Job: seat a small controller board on top of a servo, keep its solder side off the case and stop it shifting when plugs are pushed on. It is for a classroom robot, dry and indoors; we need 3,000 a year.

The servo's lid is flat, 12.2 mm wide and 22.8 mm long, with 0.6 mm corners. All positions run forward from its rear edge, on the centre line.
- Pin tails stick out 1.4 mm under the board in two groups at 2.54 mm pitch. One is 3 x 3, centred at 4.2 mm. The other is three across and two along, centred at 21.8 mm.
- Two plastic header strips hang under the board's long edges, with 12.7 mm between them.

The board with its headers weighs 6 g. Two cable ties are later drawn over it and press it down on its seat, one 17.2 mm forward of the lid's rear edge and one 1.3 mm behind it. No tail may touch the servo or be pressed upon.

Foam with adhesive on both faces seats the board and holds it in one step. It also insulates and needs no holes in the servo. A steel-rule die cuts it, notch included, at one stroke.

At 3 mm thick it leaves 1.6 mm under the pin tails before the ties squeeze it. Draw the ties only snug: the tails touch the servo once the foam has given 1.6 mm. The width is 12 mm, just inside the lid and clear of the header strips. The length is 18 mm. Set 0.6 mm in from the lid's rear edge, the pad ends about 1.6 mm short of the front group of tails.

The rear group stands over the pad, so a notch 7 x 7 mm is cut into the rear edge. It clears the pins by about 0.6 mm at the sides and in front. The two legs of foam beside it still support the board under the plugs. Corners are rounded by 0.5 mm.

The part in CadQuery (millimetres):

```python
"""Board pad. The origin is the middle of its underside, 9.6 mm forward of the lid's rear edge; +y points to the rear."""

import cadquery as cq

FOAM_T, FOAM_R = 3, 0.5
BOARD_PAD = (12, 18, FOAM_T)
PAD_NOTCH = (7, 7)  # in the board pad's rear edge, round the rear group of pin tails


def pad(length, width, thick, notch=None):
    foam = cq.Workplane("XY").rect(length, width).extrude(thick)
    if notch:
        foam = foam.cut(
            cq.Workplane("XY")
            .center(0, (width - notch[1]) / 2)
            .rect(*notch)
            .extrude(thick)
        )
    return foam.edges("|Z").fillet(FOAM_R)


result = pad(*BOARD_PAD, PAD_NOTCH)
```
